Above the spinning blades of a robotic mower we need a shield that rises and sinks with the cutter motor.

Everything is measured from the flat underside of the motor's cup, z = 0, on the motor's axis. The cup has three cored holes for 3.9 mm thread-forming screws at 25.5 mm radius, 120° apart. Four motor screw heads stand 2.4 mm below it, within 17.8 mm radius. A rubber lip, 57.6 to 65.4 mm in diameter and 1.5 mm thick, has to be clamped against the cup and squeezed by about 0.3 mm.

The blades turn at z = −22, with tips at 80 mm radius. The hub below is 34 mm across up to z = −6.5, with an 18 mm neck above that. The chamber around has an 88 mm radius, and the cutter travels 34 mm up and down in it.

Worst case: a 2.6 g blade comes loose at 20 m/s. Wet grass and stones throughout. 30,000 a year.

A loose blade brings 0.5 × 0.0026 × 20² = 0.5 J, and the plate reaches far out from three screws near its middle. That asks for stiffness, so it is glass-filled PP, injection moulded.

It is a shallow dish, 170 mm across, with a 3 mm top. The rim turns down to z = −15, which stiffens the edge and shields the blades from above. Its edge stays about 6 mm above them. The outside radius of 85 mm covers the tips by 5 mm and leaves 3 mm to the chamber's wall over the whole travel.

The centre is open to 38 mm, which clears the motor's screw heads and the hub. A ring groove 1.2 mm deep in the top takes the 1.5 mm rubber lip, so the same three screws that hold the guard also squeeze the seal by 0.3 mm. The dish has no undercuts, and the mould parts at its rim.

CAD program (OpenSCAD, mm):

```openscad
// Guard. z = 0 is its top, against the motor cup.

$fn = 240;

WALL = 3;
CLEAR = 4.4;
GUARD_R = 85;
GUARD_SCREW_R = 25.5;
LIP_R = 28.8;
CUFF_GAP = 1.2;
eps = 0.01;

function unit(v) = v / norm(v);

// Points of an arc of radius r that rounds corner p between its neighbours a and b.
function arc(a, p, b, r, steps = 24) =
    let (
        u = unit(a - p),
        v = unit(b - p),
        half = acos(u * v) / 2,
        centre = p + unit(u + v) * r / sin(half),
        start = p + u * r / tan(half) - centre,
        from = atan2(start.y, start.x),
        sweep = sign(cross(p - a, b - p)) * (180 - 2 * half)
    )
    [for (i = [0:steps]) centre + r * [cos(from + sweep * i / steps), sin(from + sweep * i / steps)]];

module section() {
    top_in = [19, 0];
    top_out = [GUARD_R - 3, 0];
    rim_out = [GUARD_R, -15];
    rim_in = [GUARD_R - 2.3, -15];
    under_out = [GUARD_R - 4.9, -WALL];
    under_in = [19, -WALL];

    difference() {
        polygon(concat(
            [top_in],
            arc(top_in, top_out, rim_out, 6),
            [rim_out, rim_in],
            arc(rim_in, under_out, under_in, 3.5),
            [under_in]
        ));
        translate([LIP_R + 2, 0])
            square([4.8, 2 * CUFF_GAP], center = true);
    }
}

module guard() {
    difference() {
        rotate_extrude()
            section();
        for (a = [0:120:240])
            rotate([0, 0, a])
                translate([GUARD_SCREW_R, 0, -WALL - eps])
                    cylinder(h = WALL + 2 * eps, r = CLEAR / 2);
    }
}

guard();
```
